- Half of the hollow roller under a pool robot's brush. Two meet at the middle, which is the datum for all lengths.
- Shaft: 7 mm, 6.2 mm over a flat, from 118 mm outward. A side plate stands at 141 mm.
- Middle: a ring to be joined on, with a 55.8 mm spigot that ends at 8 mm and a shoulder at 1 mm.
- Brush sleeve: soft, 60 mm inside and 64 mm outside, reaching to 128.25 mm. At 14.25, 42.75, 71.25 and 99.75 mm it has pairs of barbed tabs, each 11 mm long and 2 mm thick, 1.2 mm apart, and rings of 2.5 mm vents.
- Torque: 0.4 N m scrubbing; about 1 N m at each end if the brush jams.
- The robot weighs only 2 to 4 N in water, so no air may stay inside.
- 40,000 a year.

Air is the first concern: this half encloses 0.3 litre, 3 N of lift. Six ports in the end wall reach out to within 0.2 mm of the bore, so no pocket stays behind them. Shallow gutters, 5 mm wide and 0.8 mm deep, lead from the sleeve's vents to two opposite rows of slits. One row also takes the tabs, each slit 11.4 mm long and 5.3 mm wide at the bore.

The tube is 60 mm across with a 2 mm wall at the middle, where it fits the ring's spigot and is welded. A 64 mm rim at 128.55 mm keeps the sleeve from creeping outward.

The hub grips the flat over 22.7 mm. A jam at 1 N m puts about 27 MPa on the flat's edge, close to what PP stands, so that case needs a test; scrubbing is far below it.

PP is cheap, and welds well. It is moulded lying in the parting, so the tool's halves open both rows of slits and end slides form the bore.

The part in build123d (millimetres):

```python
"""Brush core. One half, from the middle of the brush outward. Gutters lead from the mat's vents to two rows of slits; one row takes the mat's tabs."""

from math import radians, tan
from build123d import *

UP = (0, 0, 1)
SIDES = (-1, 1)
DRAFT = 0.6  # degrees, on the tube's bore
SKIN = 2.5  # half the depth of the ports' cut
PLAY = 0.3  # between mouldings that slip together or run in water
END_D = 7
SHAFT_FLAT, FLAT_FROM = 6.2, 118
MAT_R = 32
BLADE_PITCH = 28.5
MAT_L = 4.5 * BLADE_PITCH  # from the middle to either end
VENT_STATIONS = [BLADE_PITCH * (k + 0.5) for k in range(4)]
CORE_R = 30
CORE_WALL = 2
CORE_HUB = 13
COUPLER_STOP = 1
FLOOD_PORTS, FLOOD_FROM, FLOOD_SPOKE, GUTTER_W, GUTTER_DEEP = 6, 11, 4, 5, 0.8  # the roller floods
MAT_SEAM = 1.2
MAT_TAB_L = 11
MAT_TAB_T = 2
HALF = 141  # from the middle to the side plate


def slope(height, angle=DRAFT):
    return height * tan(radians(angle))


def peg(at, way, d, length, draft=DRAFT):
    """A round pin or hole that narrows along its way; with a negative draft it widens."""
    place = Plane(at, z_dir=way)
    return Solid.make_cone(d / 2, d / 2 - slope(length, draft), length, place) if draft else Solid.make_cylinder(d / 2, length, place)


def level(z, x=0, y=0, way=UP):
    return Plane((x, y, z), x_dir=(1, 0, 0), z_dir=way)


def block(plane, width, length, radius, height, draft=DRAFT):
    """A drafted block with round corners that stands on the plane."""
    with BuildPart() as part:
        for rise in (0, height):
            less = slope(rise, draft)
            with BuildSketch(plane.offset(rise)):
                if radius:
                    RectangleRounded(width - 2 * less, length - 2 * less, max(radius - less, 0.3))
                else:
                    Rectangle(width - 2 * less, length - 2 * less)
        loft(ruled=True)
    return part.part


def turned(points):
    """A profile of (radius, height) points, revolved about z; a third size rounds that corner."""
    with BuildPart() as part:
        with BuildSketch(Plane.XZ) as section:
            Polygon(*[point[:2] for point in points], align=None)
            for x, z, radius in [point for point in points if len(point) == 3]:
                fillet(section.vertices().sort_by_distance((x, z))[0], radius)
        revolve(axis=Axis.Z)
    return part.part


def d_bore(z, length, d=END_D, flat=SHAFT_FLAT, play=0.05, draft=0):
    """Bore for a shaft whose flat looks along +x; it opens by its draft from z on, either way."""
    with BuildPart() as bore:
        with BuildSketch(level(z)):
            Circle((d + play) / 2)
            with Locations((flat + play / 2, 0)):
                Rectangle(d, d, mode=Mode.SUBTRACT)
        extrude(amount=length, taper=-draft)
    return bore.part


def lead_in(z, d, way, size=0.5):
    """Chamfer at the mouth of a bore on the z axis."""
    return peg((0, 0, z), way, d + 2 * size, 2 * size, 45)


def core_bore(z):
    """The radius inside a brush core, so far from the middle."""
    return CORE_R - CORE_WALL - slope(z - COUPLER_STOP)


def flood_ports(z, radius):
    """Openings in a wall across the roller. They reach out to that radius, so that no air stays behind them."""
    with BuildPart() as ports:
        with BuildSketch(level(z)):
            Circle(radius)
            Circle(FLOOD_FROM, mode=Mode.SUBTRACT)
            with PolarLocations(radius / 2, FLOOD_PORTS):
                Rectangle(radius + 2, FLOOD_SPOKE, mode=Mode.SUBTRACT)
        extrude(amount=SKIN, both=True)
    return ports.part


end, hub = MAT_L + PLAY, CORE_HUB / 2
gutters = [point for z in VENT_STATIONS for point in ((CORE_R, z - GUTTER_W / 2), (CORE_R - GUTTER_DEEP, z - 1), (CORE_R - GUTTER_DEEP, z + 1), (CORE_R, z + GUTTER_W / 2))]
with BuildPart() as core:
    add(turned([(core_bore(COUPLER_STOP), COUPLER_STOP), (CORE_R, COUPLER_STOP), *gutters, (CORE_R, end), (MAT_R, end), (MAT_R, end + 2), (hub + 0.2, end + 2), (hub, HALF - PLAY), (0, HALF - PLAY),
                (0, FLAT_FROM), (hub - 0.4, FLAT_FROM), (hub - 0.2, end - 0.5), (core_bore(end - 0.5), end - 0.5)]))
    add([d_bore(FLAT_FROM, HALF), lead_in(FLAT_FROM, END_D, UP), flood_ports(end + 1, core_bore(end) - 0.2)], mode=Mode.SUBTRACT)
    for s in SIDES:
        add([block(Plane((s * (CORE_R - 5), 0, z), x_dir=UP, z_dir=(s, 0, 0)), MAT_TAB_L + PLAY, MAT_SEAM + 2 * MAT_TAB_T, 0, 6, -1) for z in VENT_STATIONS], mode=Mode.SUBTRACT)

result = core.part
```
